Where a robot's forearm rolls, six cables twist between two fixed points 0.6 m apart. One of these parts grips them at each point, so that no twist reaches the plugs.

- Cables: two each of 10, 7 and 6 mm outside diameter. They come with their plugs on, and are laid in from the side.
- First place: a bore 46 mm across and 8 mm deep, between a shoulder with a 38 mm opening and the end of a turning tube, 42 mm inside and 0.5 mm off. Here the part also shuts out dust and splashes.
- Second place: a steel clip, 46 mm inside and 15 mm wide.
- The cables must not rub on each other or on the 38 mm edge. The forearm rolls ±185°, all day.
- Traces of gear grease.
- Two per robot, 600 a year.

Both places are 46 mm across, so one shape serves them. It is a disc of NBR, 48 mm across and 6 mm thick, laser cut from sheet. The 2 mm of oversize squeezes the rubber in its seat, and this closes the six holes on the cables. NBR stands the grease.

Each hole has its cable's own diameter. One 7 mm cable lies near the middle and the other five round it. The thinnest web between two holes is 3.7 mm, so the cables stay apart. All six lie within a 34 mm circle, 2 mm inside the edge of the 38 mm opening.

A cable with its plug on can't get into a closed hole. So a slit runs from each hole straight out to the rim; that of the middle hole runs toward -x, between a 6 mm and a 10 mm hole. The laser leaves each slit 0.3 mm wide, 1.8 mm for all six. The squeeze takes 6.3 mm off the length of the rim, and so shuts the slits.

In the 8 mm seat, the squeeze and the shoulder hold the disc without a fastener. But rubber keeps its volume: round the cables, 1,500 mm² of it is squeezed into 1,371 mm². A disc as thick as the seat is deep would swell to about 8.8 mm and rub on the turning tube, which is only 0.5 mm off. So the disc is cut from 6 mm sheet, which swells to 6.6 mm and, pushed home on the shoulder, stays 1.9 mm clear of the tube. In the clip its band does the squeezing.

The model, in build123d:

```python
"""J4 grommet."""

import math
from collections import namedtuple
from build123d import *

X, Y, Z = Vector(1, 0, 0), Vector(0, 1, 0), Vector(0, 0, 1)
STOCK = 4  # left on the machined faces of castings; this part has none
Metric = namedtuple("Metric", "pitch core clear head sink")
M = {
    3: Metric(0.5, 2.5, 3.4, 5.5, 6.5), 4: Metric(0.7, 3.3, 4.5, 7, 8), 5: Metric(0.8, 4.2, 5.5, 8.5, 10), 6: Metric(1, 5, 6.6, 10, 11),
    8: Metric(1.25, 6.8, 9, 13, 14), 10: Metric(1.5, 8.5, 11, 16, 18), 12: Metric(1.75, 10.2, 13.5, 18, 20),
    16: Metric(2, 14, 17.5, 24, 26), 20: Metric(2.5, 17.5, 22, 30, 33), 24: Metric(3, 21, 26, 36, 40),
}


def facing(at, out):
    """A plane at that point whose normal is out."""
    return Plane(at, x_dir=Y if abs(out.X) > 0.9 else (X - out * out.X), z_dir=out)


Holes = namedtuple("Holes", "name at out d depth kind fine lead", defaults=["drill", 0, 0])  # kind: drill, ream, tap or tap through; fine: the pitch of a fine thread; lead: a plain hole's countersink
Seat = namedtuple("Seat", "name at out d depth above cored lead", defaults=[0, STOCK + 1, 0, 0])  # a round face, pocket or bore
Pad = namedtuple("Pad", "name plane length width radius above", defaults=[STOCK + 1])  # a flat face or pocket


def thread_of(holes):
    return M[holes.d]._replace(pitch=holes.fine, core=holes.d - holes.fine) if holes.fine else M[holes.d]


def drilled_depth(holes):
    """A blind thread's core hole goes on under it."""
    return holes.depth + (4 * thread_of(holes).pitch if holes.kind == "tap" else 0)


def cutters(f):
    """The room that a face, bore or pattern of holes takes."""
    if isinstance(f, Pad):
        return [Solid.extrude(f.plane * belt(oblong(-f.length / 2, f.length / 2, -f.width / 2, f.width / 2, f.radius)), f.plane.z_dir * f.above)]
    r = f.d / 2
    mouth = lambda above: [(r, -f.lead), (r + f.lead, 0), (r + f.lead, above)] if f.lead else [(r, above)]
    if isinstance(f, Seat):
        points = [(0, -f.depth), (r, -f.depth), *mouth(f.above), (0, f.above)]
    elif f.kind == "tap":
        core, floor = thread_of(f).core / 2, drilled_depth(f)
        points = [(0, -floor - 0.6 * core), (core, -floor), (core, -f.depth), (r, -f.depth), (r, 0.5), (0, 0.5)]
    else:
        points = [(0, -f.depth - 0.6 * r), (r, -f.depth), *mouth(0.5), (0, 0.5)]
    tool = spun(points)
    return [tool.moved(facing(p, f.out).location) for p in f.at]


def machine(features):
    """Cuts the faces and bores, and then the holes, into the part that is being built."""
    for drilled in (False, True):
        if tools := [tool for f in features if isinstance(f, Holes) == drilled for tool in cutters(f)]:
            add(tools, mode=Mode.SUBTRACT, clean=False)


def half_section(points):
    """A half section through (radius, z) points, to revolve about z."""
    return Face(Wire.make_polygon([(r, 0, z) for r, z in points]))


def spun(points):
    return Solid.revolve(half_section(points), 360, Axis.Z)


def belt(circles, grow=0.0):
    """The outline round (x, y, radius) circles, counter-clockwise; a negative radius is a hollow."""
    circles = [(x, y, r + grow) for x, y, r in circles]
    ways = [math.atan2(b[1] - a[1], b[0] - a[0]) - math.asin((b[2] - a[2]) / math.dist(a[:2], b[:2])) for a, b in zip(circles, circles[1:] + circles[:1])]
    touch = lambda c, way: (c[0] + c[2] * math.sin(way), c[1] - c[2] * math.cos(way))
    edges = []
    for k, c in enumerate(circles):
        turn = math.copysign((math.copysign(1, c[2]) * (ways[k] - ways[k - 1])) % math.tau, c[2])
        edges.append(Edge.make_three_point_arc(*(touch(c, ways[k - 1] + turn * part) for part in (0, 0.5, 1))))
        edges.append(Edge.make_line(touch(c, ways[k]), touch(circles[(k + 1) % len(circles)], ways[k])))
    return Face(Wire(edges))


def oblong(x0, x1, y0, y1, r):
    """The corner circles of a rounded rectangle."""
    return [(x0 + r, y0 + r, r), (x1 - r, y0 + r, r), (x1 - r, y1 - r, r), (x0 + r, y1 - r, r)]


J4_GROMMET_BORE = 46
GROMMET_THICK = 6  # its seat is 8 deep; squeezed, it swells to 6.6 and stays clear of the turning tube
SLIT = 0.3  # as the laser leaves it; the squeeze shuts it
Flat = namedtuple("Flat", "outline thick holes windows", defaults=[(), ()])  # holes: (d, spots); windows: outlines
disc = lambda d: [(0, 0, d / 2)]


def outline_of(circles):
    return belt(circles) if len(circles) > 1 else Face(Wire.make_circle(circles[0][2], facing((*circles[0][:2], 0), Z)))


def slit(x, y):
    """From a hole's middle straight out past the rim, to lay its cable in; from the middle hole it runs toward -x."""
    end = (3 * x, 3 * y) if math.hypot(x, y) > 5 else (-J4_GROMMET_BORE, y)
    return [(x, y, SLIT / 2), (*end, SLIT / 2)]


J4_LANES = {"J5": [(10, 8, -9), (6, 3, 12), (7, 12, 4)], "J6": [(10, -6, -10), (6, -8, 8), (7, 1, 1)]}
grommet = lambda bore, lanes: Flat(disc(bore + 2), GROMMET_THICK, [(d, [(x, y)]) for d, x, y in lanes], [slit(x, y) for _, x, y in lanes])
J4_GROMMET = grommet(J4_GROMMET_BORE, J4_LANES["J5"] + J4_LANES["J6"])
flat = J4_GROMMET
cuts = ()

with BuildPart() as part:
    with BuildSketch() as blank:
        add(outline_of(flat.outline))
        for window in flat.windows:
            add(outline_of(window), mode=Mode.SUBTRACT)
        for d, spots in flat.holes:
            with Locations(*spots):
                Circle(d / 2, mode=Mode.SUBTRACT)
    extrude(blank.sketch, amount=flat.thick, dir=Z)
    machine(cuts)

result = part.part
```
